The housing at each end of a lifting robot is topped by a soft safety edge, 14 mm wide, that stops the lift when a finger is caught on it. At the housing's short sides the wall alone is too thin to carry that edge.

- The side wall is a 5 mm channel, open inward. The safety edge starts at its outer face, so 9 mm of it overhang the wall's inner face.
- The top of the support must be level with the wall's top.
- Inside the channel there are 200 mm between the flanges, with inner corner radii of 5 mm.
- A moving beam passes 30 mm from the wall's inner face.
- A caught finger may press with 150 N on the overhang's rim.
- 240 a year, indoors but damp.

What is missing is a shelf at least 9 mm wide, level with the wall's top. A folded angle gives it: one leg lies flat on the wall, where it can be spot welded, and the other carries the safety edge.

It is laser-cut from 2 mm DC01 and folded once, 25 x 25 mm outside. The shelf leaves 5 mm to the moving beam. A press of 150 N at 9 mm from the wall, over 25 mm of length, gives 1,350 / (25 x 4 / 6) = 81 MPa, so the shelf does not give way before the edge switches.

The length is 186 mm. Between the corner radii the channel is flat for 190, so the rib has 2 mm of play at each end and lies flat on the wall.

The model, in CadQuery:

```python
"""Cheek rib."""

import cadquery as cq

SKIN, SKIN_R = 2, 2
STIFFENER = 25
CHEEK_RIB_L = 186

length = CHEEK_RIB_L
depth = STIFFENER
bend = SKIN_R + SKIN

angle = (
    cq.Workplane("YZ")
    .moveTo(0, -depth)
    .lineTo(0, -bend)
    .tangentArcPoint((-bend, 0), relative=False)
    .lineTo(-STIFFENER, 0)
    .lineTo(-STIFFENER, -SKIN)
    .lineTo(-bend, -SKIN)
    .tangentArcPoint((-SKIN, -bend), relative=False)
    .lineTo(-SKIN, -depth)
    .close()
    .extrude(length / 2, both=True)
)

result = angle
```
